Three M18 x 1 infrared sensors look forward from the deck of a classroom robot, each on one of these, and 6,000 are needed a year. The sensor's axis is 18 mm above the deck, and two plastic nuts of 24 mm diameter and 8.5 mm length clamp it from front and back; sensor and nuts weigh about 20 g, but a pupil may push up with 10 N on the lens, which lies up to 36.5 mm ahead of the front face. M3 button-head screws, 1.65 mm high, lie 11.5 mm behind the front face: the middle bracket has two, 7.5 mm either side of its centre, while each outer one can use only its centre line and 7.5 mm outboard, because a frame plate lies under the inboard place.

One shape has to serve all three places, so the foot has three 3.2 mm holes in a row. The middle bracket uses the outer two, and the others use the centre and one side.

The bracket is laser-cut from 3 mm clear acrylic and bent hot over a form. It needs no paint or anodising. Acrylic is brittle, but the load is small: 10 N at 36.5 + 11.5 = 48 mm from the screws gives 480 N mm, or 480 / (15.4 x 3² / 6) = 21 MPa across the three holes, about a third of its strength.

The upright is 25 mm wide with a round top, just larger than the nuts, and its 18.3 mm hole clears the thread. The inside bend radius is 3 mm, so the flat begins 6 mm above the deck, exactly where the rear nut's lower edge lies. The screw heads pass under that nut, and are tightened before the sensor goes in.

The model, in build123d:

```python
"""Sensor bracket. The front face on y = 0, the foot on z = 0."""

from build123d import *

SHEET = 2  # thickness of the deck
M3_HOLE = 3.2
DECK_Z = 89  # underside
DECK_TOP = DECK_Z + SHEET
SENSOR_Z = 109
BRACKET_W, BRACKET_T, BRACKET_R, BRACKET_FOOT, BRACKET_HOLE = 25, 3, 3, 17, 18.3
BRACKET_SCREW_Y, BRACKET_SCREW_X = 11.5, 7.5

height, outer = SENSOR_Z - DECK_TOP, BRACKET_R + BRACKET_T
with BuildPart() as bracket:
    with BuildSketch(Plane.YZ):
        Polygon((0, 0), (BRACKET_FOOT, 0), (BRACKET_FOOT, BRACKET_T), (BRACKET_T, BRACKET_T), (BRACKET_T, height), (0, height), align=None)
    extrude(amount=BRACKET_W / 2, both=True)
    fillet(bracket.edges().filter_by(Axis.X).sort_by_distance((0, 0, 0))[0], outer)
    fillet(bracket.edges().filter_by(Axis.X).sort_by_distance((0, BRACKET_T, BRACKET_T))[0], BRACKET_R)
    with BuildSketch(Plane.XZ):
        with Locations((0, height)):
            Circle(BRACKET_W / 2)
    extrude(amount=-BRACKET_T)
    with BuildSketch(Plane.XZ):
        with Locations((0, height)):
            Circle(BRACKET_HOLE / 2)  # M18 sensor
    extrude(amount=-BRACKET_T, mode=Mode.SUBTRACT)
    with Locations(*[(k * BRACKET_SCREW_X, BRACKET_SCREW_Y) for k in (-1, 0, 1)]):
        Hole(M3_HOLE / 2)

result = bracket.part
```
